- Two of these hang a gear motor under a robot car's chassis plate, one against each side face of the gearbox.
- Heights in mm from the wheel axle. The plate's underside, which touches the gearbox, is at 11.25. The plate is laser-cut 3 mm acrylic and may vary by 0.5.
- Plate opening: 14.3 along the car. At the outer place it is a notch 3 deep, open at the plate's edge, so a thicker part may stand out there. At the inner place it is 3.9 across, and its middle 12 runs on inboard as room for a spanner. The part must hang from the plate's top, where 11 mm of height is free.
- Gearbox: two M3 screws at heights ±8.75, in line with the middle of the opening, clamp both parts and the gearbox.
- Worst load: about 6 N along the car at a screw, from a stalled motor, and 3 N downward from the wheel's overhang.
- The floor is 32.5 below the axle.
- Dry rooms, hand assembly by pupils.
- 12,000 a year.

The part only has to hang, locate and be clamped, so a flat T is enough. It is laser-cut from 3 mm acrylic, in the offcuts beside the chassis plate, so it needs no sheet of its own.

The shank is 14 mm wide and has 0.3 mm of play in the opening. The head, 20 mm wide and 4 mm high, rests on the plate with nearly 3 mm at each side.

The screw holes are upright slots of 3.4 × 4.4 mm. They let the gearbox sit tight against the plate while the head rests on top, whether the sheet is 0.5 mm thick or thin of its nominal size. The foot ends 5 mm below the lower hole's centre.

If one key took the whole 6 N at the lower hole, 20 mm below the plate, its 14 × 3 mm shank would bend at 1.2 MPa where it enters the plate, and at 1.1 MPa across the upper slot. Both are little for acrylic.

CAD program (FreeCAD, mm):

```python
"""Motor key. The origin lies midway between its slots, which take up the plate's thickness; the head rests on the deck."""

import FreeCAD as App
import Part
from FreeCAD import Vector

WHEEL_D = 65
AXLE_Z = WHEEL_D / 2
CASE_W = 22.5
MOUNT_PITCH = 17.5
PLATE_T = 3
PLATE_OVER = 0.5  # extruded sheet is up to 0.3 thicker, and its two papers add 0.2
M3_CLEAR = 3.4
KEY_W = 14
KEY_HEAD_W = 20
KEY_HEAD_H = 4
KEY_END = 5
UNDER_Z = AXLE_Z + CASE_W / 2
DECK_Z = UNDER_Z + PLATE_T


def rounded(corners):
    """A plate from corners (u, v, radius)."""
    points = [Vector(u, v, 0) for u, v, radius in corners]
    plate = Part.Face(Part.makePolygon(points + points[:1])).extrude(Vector(0, 0, PLATE_T))
    for u, v, radius in corners:
        if radius:
            middle = Vector(u, v, PLATE_T / 2)
            plate = plate.makeFillet(radius, [e for e in plate.Edges if e.CenterOfMass.distanceToPoint(middle) < 0.01])
    return plate


def slot(y):
    """A cutter for a slot along y, centred at height y."""
    r = M3_CLEAR / 2
    low, high = y - PLATE_OVER, y + PLATE_OVER
    outline = Part.Wire([
        Part.LineSegment(Vector(r, low, 0), Vector(r, high, 0)).toShape(),
        Part.Arc(Vector(r, high, 0), Vector(0, high + r, 0), Vector(-r, high, 0)).toShape(),
        Part.LineSegment(Vector(-r, high, 0), Vector(-r, low, 0)).toShape(),
        Part.Arc(Vector(-r, low, 0), Vector(0, low - r, 0), Vector(r, low, 0)).toShape(),
    ])
    return Part.Face(outline).extrude(Vector(0, 0, PLATE_T))


deck, foot = DECK_Z - AXLE_Z, -MOUNT_PITCH / 2 - KEY_END
half = [(KEY_W / 2, foot, 2), (KEY_W / 2, deck, 0), (KEY_HEAD_W / 2, deck, 0), (KEY_HEAD_W / 2, deck + KEY_HEAD_H, 1.5)]
key = rounded(half + [(-u, v, r) for u, v, r in half[::-1]])
for y in (-MOUNT_PITCH / 2, MOUNT_PITCH / 2):
    key = key.cut(slot(y))

result = key
Part.show(result)
```
